Behind a kettle's control knob there is a hole in the steel skin. Please design the ring that closes it. Distances are forward from the flat plastic panel that carries the switch, and the switch's axis is the centre.

The skin is a vertical cylinder of 66.5 mm radius whose foremost line is 4.0 mm in front of the panel. Its hole is 28 mm across. Through it comes the switch's M9 bush, which ends 6 mm out. A 2.5 mm peg, 8 mm below the axis, stands 1 mm out.

A 14 mm washer, 0.5 mm thick, and an 11 mm nut, 2 mm thick, go on the bush and may clamp your piece. The knob is 24 mm across, turns 55° each way, and its back is 4.5 mm out.

Expect steam, splashes and wiping. It is always in view and sits against an electrical part. 100,000 a year.

The nut can hold the ring, so it needs no fastening of its own. Its floor is 1.5 mm thick: washer and nut then end 4.0 mm out, 0.5 mm short of the knob. The peg enters a 2.8 mm hole in the floor and stops the ring from turning, without reaching the washer.

A 27.3 mm spigot passes through the skin's hole to the panel. In front of the skin the ring widens to 30 mm and covers the hole's edge by 1 mm all round. The back of this flange is curved to the skin's radius, so no gap shows at the sides.

The front stands 6.5 mm out, so the knob sits 2 mm deep in a 24.8 mm bore with 0.4 mm of gap.

Flame-retardant ABS gives a good visible surface and suits the switch behind it. The mould parts along the curved back.

The model, in CadQuery:

```python
"""Bezel."""

from math import radians, tan
import cadquery as cq

draft = 0.5
band_r = 66.5
knob_d = 24
bezel_d = 30
bezel_y = 69
panel_y, bezel_hole, bezel_floor, peg_r = 62.5, 28, 1.5, 8
bush_d = 9


def turned(*points):
    """A solid about Z from corners (radius, height)."""
    return cq.Workplane("XZ").polyline(points).close().revolve(360, (0, 0, 0), (0, 1, 0))


def post(d, z0, z1, taper=0):
    """A round post, d across at z0, that narrows toward z1 by the taper in degrees."""
    return turned((0, z0), (d / 2, z0), (d / 2 - abs(z1 - z0) * tan(radians(taper)), z1), (0, z1))


def bezel_saddle():
    return cq.Workplane("XZ", origin=(0, 0, -panel_y)).circle(band_r + 0.05).extrude(40, both=True)


bore, spigot = knob_d / 2 + 0.4, bezel_hole / 2 - 0.35
bezel = (
    turned((0, 0), (bezel_d / 2 + 0.05, 0), (bezel_d / 2 - 0.1, bezel_y - panel_y), (0, bezel_y - panel_y))
    .faces(">Z")
    .edges()
    .fillet(0.7)
    .cut(bezel_saddle())
    .union(post(2 * spigot, 5, 0, draft))
    .cut(post(2 * bore, bezel_y - panel_y, bezel_floor, 1))
    .cut(post(bush_d + 0.3, 0, bezel_floor))
    .cut(post(2.8, 0, bezel_floor).translate((0, -peg_r, 0)))
)

result = bezel
```
